- Soft bumper round the motor mount at the end of a drone's arm, against knocks in the van and on the ground. 600 a year.
- Datum: motor axis, at the height of the arm tube's axis; x outward, z up.
- Mount: x −150 to 36, 96 mm wide, top at z 33. Below it is a 57 mm ring round the tube, with a clamp ear, 18 mm wide, down to z −38. Both run the mount's whole length.
- M4 threads in the mount's flanks at x −132 and −8, z 17.
- The 50 mm tube leaves inward.
- The motor's base is 140 mm across from z 33. Its spinning bell, 150 mm across, starts at z 42 and must stay free.
- A controller stands on the mount from x −154 to −82.
- Aerials hang from the ear at x −68 and 24.
- Leads come out from under the mount at its outer end and loop back into the tube, reaching x 61.
- It must come off for service with the motor in place. Rain and sun.

A bumper has to give, so I use integral-skin foam, whose closed skin also keeps rain out. It is poured as a liquid mix and foams up in a closed two-part mould.

The guard fits from below. Its pocket opens upward and is drafted, so it leaves the mould and slips over the mount with motor and controller in place. A slot in the floor lets the aerials and most of the ear through. The ear starts at x −150 and the slot only at x −142, where the floor lies at z −30. With the slot alone, the ear's last 8 mm would run 8 mm deep into the floor and the guard wouldn't seat. So a recess 20 mm wide runs from the slot back to x −150.3, down to z −39, and is drafted like the pocket. The guard's lowest edge toward the arm is at x −154, which leaves 3 mm of foam under the recess and 3.8 mm behind it; at x −152 only 2.1 mm would stand behind it.

Outside, it reaches 80 mm from the axis, 5 mm beyond the bell, so with the motor upright the foam meets a wall before the bell does. Its top stops at z 40, 2 mm under the spinning bell. Toward the arm it runs back to x −162 and covers the mount's end.

Foam would creep under a screw head. Each screw therefore has a 12 mm well with its seat 54 mm from the centre plane, and a 6 mm hole for a shoulder bush that bears on the mount. Slides in the mould form these wells.

The part in CadQuery (millimetres):

```python
"""Motor guard."""

import math
import cadquery as cq

SIDES = (-1, 1)
MOUNT_X = (-150, 36)
MOUNT_TOP = 33
MOUNT_HALF = 48
EAR_W, EAR_Z = 9, -38
GUARD_BOLTS, GUARD_BOLT_Z, GUARD_SEAT, GUARD_WELL, GUARD_BUSH = (-132, -8), 17, 54, 12, 6
GUARD_ROWS = ((-42, 28, 35, 31, -154), (-19, 22, 44, 37, -155), (-8, 0, 74, 55, -160), (22, 0, 80, 59, -162), (40, 0, 76, 56, -161))  # z, centre, radius, flank, end
GUARD_SEAM, GUARD_DIMPLES = -98, ((77, -50, 9, -1), (77, 50, 9, -1), (64, 0, -28, -1), (76, -25, 34, 1), (76, 25, 34, 1))  # radius, angle, floor, and the way that each opens


def sin(a):
    return math.sin(math.radians(a))


def cos(a):
    return math.cos(math.radians(a))


def outline(points):
    """A polygon whose corners (x, y, radius) are rounded."""
    face = cq.Face.makeFromWires(cq.Wire.makePolygon([cq.Vector(*p[:2]) for p in points], close=True))
    for radius in {p[2] for p in points if len(p) > 2}:
        corners = [cq.Vector(*p[:2]) for p in points if tuple(p[2:]) == (radius,)]
        face = face.fillet2D(radius, [v for v in face.Vertices() if any((v.Center() - c).Length < 1e-4 for c in corners)])
    return face.outerWire()


def both_sides(half):
    """The whole outline of which this is the left half."""
    return [*half, *[(p[0], -p[1], *p[2:]) for p in half[::-1]]]


def loft(wires):
    return cq.Workplane(obj=cq.Solid.makeLoft(wires, True))


def polar(centre, radius, angle):
    return centre[0] + radius * cos(angle), centre[1] + radius * sin(angle)


def guard_section(z, centre, radius, flank, end):
    cheek = (centre - radius * sin(25), radius * cos(25))
    return (
        cq.Workplane("XY", origin=(0, 0, z))
        .moveTo(*cheek)
        .threePointArc((centre + radius, 0), (cheek[0], -cheek[1]))
        .lineTo(-95, -flank)
        .lineTo(end + 6, -flank)
        .lineTo(end, 6 - flank)
        .lineTo(end, flank - 6)
        .lineTo(end + 6, flank)
        .lineTo(-95, flank)
        .close()
        .val()
    )


def guard_skin():
    skin = loft([guard_section(*row) for row in GUARD_ROWS])
    for radius, angle, z, way in GUARD_DIMPLES:
        x, y = polar((0, 0), radius, angle)
        skin = skin.cut(cq.Workplane(obj=cq.Solid.makeCone(2.6, 3.2, 24, cq.Vector(x, y, z), cq.Vector(0, 0, way))))
    for s in SIDES:
        seam = [(s * (flank - 1.2), z) for z, _, _, flank, _ in GUARD_ROWS]
        skin = skin.cut(
            cq.Workplane("YZ", origin=(GUARD_SEAM - 0.8, 0, 0))
            .polyline([*seam, (s * 80, seam[-1][1]), (s * 80, seam[0][1])])
            .close()
            .extrude(1.6)
        )
    return skin


def guard_room():
    """What the mount, the tube and the motor take, all open upward and drafted."""

    def plan(z, half, rear, front, nose):
        points = both_sides([(rear, half, 3), (front, half, 8), (nose, half * 0.45, 8)])
        return outline(points).moved(cq.Location(cq.Vector(0, 0, z)))

    def ear(z, by):
        points = both_sides([(rear + 0.2 - by, EAR_W + 1 + by, 1), (-130, EAR_W + 1 + by)])
        return outline(points).moved(cq.Location(cq.Vector(0, 0, z)))

    def trough(x, w):
        points = [(-w - 1.2, 60), (-w + 0.7, -w, w - 2), (w - 0.7, -w, w - 2), (w + 1.2, 60)]
        return outline(points).moved(cq.Plane.named("YZ", (x, 0, 0)).location)

    rear, side = MOUNT_X[0] - 0.5, MOUNT_HALF + 0.1
    return (
        loft([plan(0, side, rear, 42, 66), plan(50, side + 1, rear - 1, 43, 67)])
        .union(loft([plan(-30, 28, rear, 38, 50), plan(1, 31, rear - 0.7, 39, 51)]))
        .union(loft([plan(-50, 16, rear + 9, 38, 48), plan(-29, 17, rear + 8, 38.5, 49)]))
        .union(loft([ear(EAR_Z - 1, 0), ear(-29, 0.1)]))  # the ear's end, behind the slot
        .union(loft([trough(-170, 26.5), trough(-145, 26.5)]))
        .union(
            cq.Workplane("XZ")
            .polyline([(0, MOUNT_TOP - 1), (71, MOUNT_TOP - 1), (71.6, 50), (0, 50)])
            .close()
            .revolve(360, (0, 0, 0), (0, 1, 0))
        )
        .union(
            cq.Workplane("XZ")
            .polyline([(-200, MOUNT_TOP - 1), (-66, MOUNT_TOP - 1), (-52, 50), (-200, 50)])
            .close()
            .extrude(100, both=True)
        )
    )


guard = guard_skin().cut(guard_room())
for s in SIDES:
    bolts = cq.Workplane("XZ", origin=(0, s * GUARD_SEAT, GUARD_BOLT_Z)).pushPoints([(x, 0) for x in GUARD_BOLTS])
    guard = guard.cut(bolts.circle(GUARD_WELL / 2).extrude(-s * 40))
    guard = guard.cut(bolts.circle(GUARD_BUSH / 2).extrude(s * 10))

result = guard
```
